Four lit digits sit under the control panel of an outdoor machine. They need a clear cover that keeps rain out of the opening above them.
The panel is flat where the cover lies. It has a light opening of 56 x 15 mm. Round that, a keypad film 0.15 mm thick is stuck to the panel; it leaves free a field of 72 x 19.1 mm with corner radii of 5 mm, centred on the opening. The cover goes into this field and must seal against the panel.
Users press the keys beside it, and will sometimes press on the cover too. It has to stay clear in sun and after wiping. Production is 30,000 a year, and the cover is placed by hand.

A flat, thin, clear part needs no mould. I cut it from polycarbonate film on a steel-rule die, which costs little and follows any outline. PC is clear and doesn't crack when a finger pushes it into the opening. But plain PC yellows in the sun and scratches when dirt is wiped across it, so a cover of plain film wouldn't stay clear. I therefore use a UV-stabilised grade with a hard coat on its outer face. The outline is the same either way up, so the coated face keeps its masking film until the cover is in place: that shows which side goes outward.

The outline is the free field less 0.2 mm all round: 71.6 x 18.7 mm with 4.8 mm corners. That gap lets it drop in by hand without riding up on the keypad film. It overlaps the light opening by nearly 8 mm at each end and about 1.8 mm along the long sides, and this border takes the adhesive that seals it.

The film is 0.3 mm thick. Twice the keypad film's thickness makes it about eight times as stiff over the 15 mm span for a like material, and it stands only 0.15 mm proud, so a cloth doesn't catch its edge.

The part in FreeCAD (millimetres):

```python
"""Display window, drawn flat on the panel, which slopes by 6.3 degrees.

The origin lies on the panel at the foot of the slope; y runs up the slope and z out of the panel.
The middle of the free field is at y = 44.8. WINDOW holds that field's half width and its two long edges,
measured level as RAMP_Y is; on_ramp turns them into lengths along the slope.
"""

import math

import FreeCAD as App
import Part
from FreeCAD import Vector


RAMP_Y = -146
RAMP = 6.3
WINDOW = (36, -111, -92)


def on_ramp(y):
    return (y - RAMP_Y) / math.cos(math.radians(RAMP))


WINDOW_T = 0.3  # UV-stabilised PC film; its upper face, which looks outward, has the hard coat

radius = 4.8
grow = -0.2

half = WINDOW[0] + grow
y0 = on_ramp(WINDOW[1]) - grow
y1 = on_ramp(WINDOW[2]) + grow

plate = Part.makeBox(2 * half, y1 - y0, WINDOW_T, Vector(-half, y0, 0))
corners = [e for e in plate.Edges if abs(e.CenterOfMass.z - WINDOW_T / 2) < 1e-4]

result = plate.makeFillet(radius, corners)
Part.show(result)
```
